This plate joins a lifting column to its linear guides. Sizes are from the column's centreline and lower end.
- Column: 200 mm wide, welded to the front from 0 upward. Its face is 18 mm from the guide blocks' mounting plane.
- Four guide blocks behind: at ±130 across, 90 and 325 up. Each is 48 wide and 84 long, with four M6 threads on a 35 mm square. The blocks need one true plane.
- Ball nut's bracket, 156 wide, welded to the back in the middle, from 15 to 40 up.
- Two rubber buffers, 40 mm across at ±56, stop the lower edge.
- An inductive safety switch on the mast, 32 mm behind the column's face and from 64 to 104 to one side, detects the plate's back at 10 to 15 mm. It has to switch as the top edge, 370 up, passes it.
- The weldment has to be clamped while it is machined.
- Load: up to 7 kN on any block, either way.
- Room: 340 wide, 380 high.
- Quantity: 150 a year.

Welding pulls a plate out of flat, so the blocks' seats have to be milled afterwards. The plate is therefore laser-cut from 20 mm S235, and 2 mm comes off at the four seats only. That leaves 18 mm under the blocks and a raw middle, 200 wide, for the nut's bracket.

At 316 x 370 it reaches just past the blocks at the sides and the top; below, it runs on for the nut's bracket and the buffers. The top edge, at 370, also works the safety switch: the raw back lies 20 mm behind the column's face, which leaves the switch a gap of 32 - 20 = 12 mm. The load acts 30 mm outside the column's wall: 7 kN x 30 mm over 84 mm of plate gives about 46 MPa.

Sixteen 6.6 mm holes take the blocks' screws, which are driven from the column's side. Between the upper and lower seats a 70 mm land stays raw. Four 9 mm holes there, beside the column, hold the weldment down on parallels, so the cutter reaches all four seats in one clamping and they share one plane.

The model, in CadQuery:

```python
"""Carriage. z = 0 is the four seats of the guide blocks, milled once column and nut's bracket are welded on; z points to the column.
x = y = 0 is the plate's middle, 185 above the column's lower end, and y points up. COLUMN_Z and BLOCK_Z are heights over the floor, with the lift down."""

import cadquery as cq

CLEAR = {3: 3.4, 4: 4.5, 5: 5.5, 6: 6.6, 8: 9, 10: 11, 12: 13.5, 16: 17.5}
FACING = 2  # what is milled off a plate after welding
COLUMN_Z = 255
CARRIAGE_T, CARRIAGE_W, CARRIAGE_H, CARRIAGE_LAND = 18, 316, 370, 200
FACE_MILL, TIE_LAND = 80, 70  # the cutter of the guide blocks' seats, and the raw land between two of them
GUIDE_Y = 130
BLOCK_Z, BLOCK_HOLES = (345, 580), 35
TIE_Y = sum(BLOCK_Z) / 2 - COLUMN_Z - CARRIAGE_H / 2  # on the carriage, halfway between the blocks


def corners(w, h):
    return [(x * w / 2, y * h / 2) for x in (-1, 1) for y in (-1, 1)]


def carriage_holes():
    return [(side * GUIDE_Y + u, z - COLUMN_Z - CARRIAGE_H / 2 + v) for side in (-1, 1) for z in BLOCK_Z for u, v in corners(BLOCK_HOLES, BLOCK_HOLES)]


def carriage_ties():
    """Beside the column: they hold the weldment down on two parallels while it is milled."""
    return [(x, TIE_Y + y) for x, y in corners(2 * GUIDE_Y, TIE_LAND / 2)]


def carriage_seats():
    """Where the cutter's centre ends, and the way it came from."""
    return [(side * (CARRIAGE_LAND + FACE_MILL) / 2, TIE_Y + end * (TIE_LAND + FACE_MILL) / 2, end) for side in (-1, 1) for end in (-1, 1)]


plate = (
    cq.Workplane("XY", origin=(0, 0, -FACING))
    .box(CARRIAGE_W, CARRIAGE_H, CARRIAGE_T + FACING, centered=(True, True, False))
    .edges("|Z")
    .fillet(6)
)

for x, y, end in carriage_seats():
    travel = 2 * abs(end * CARRIAGE_H - y)
    seat = (
        cq.Workplane("XY")
        .center(x, end * CARRIAGE_H)
        .slot2D(travel + FACE_MILL, FACE_MILL, 90)
        .extrude(-FACING)
    )
    plate = plate.cut(seat)

plate = (
    plate.faces(">Z")
    .workplane(origin=(0, 0, CARRIAGE_T))
    .pushPoints(carriage_holes())
    .hole(CLEAR[6])
    .faces(">Z")
    .workplane(origin=(0, 0, CARRIAGE_T))
    .pushPoints(carriage_ties())
    .hole(CLEAR[8])
)

result = plate
```
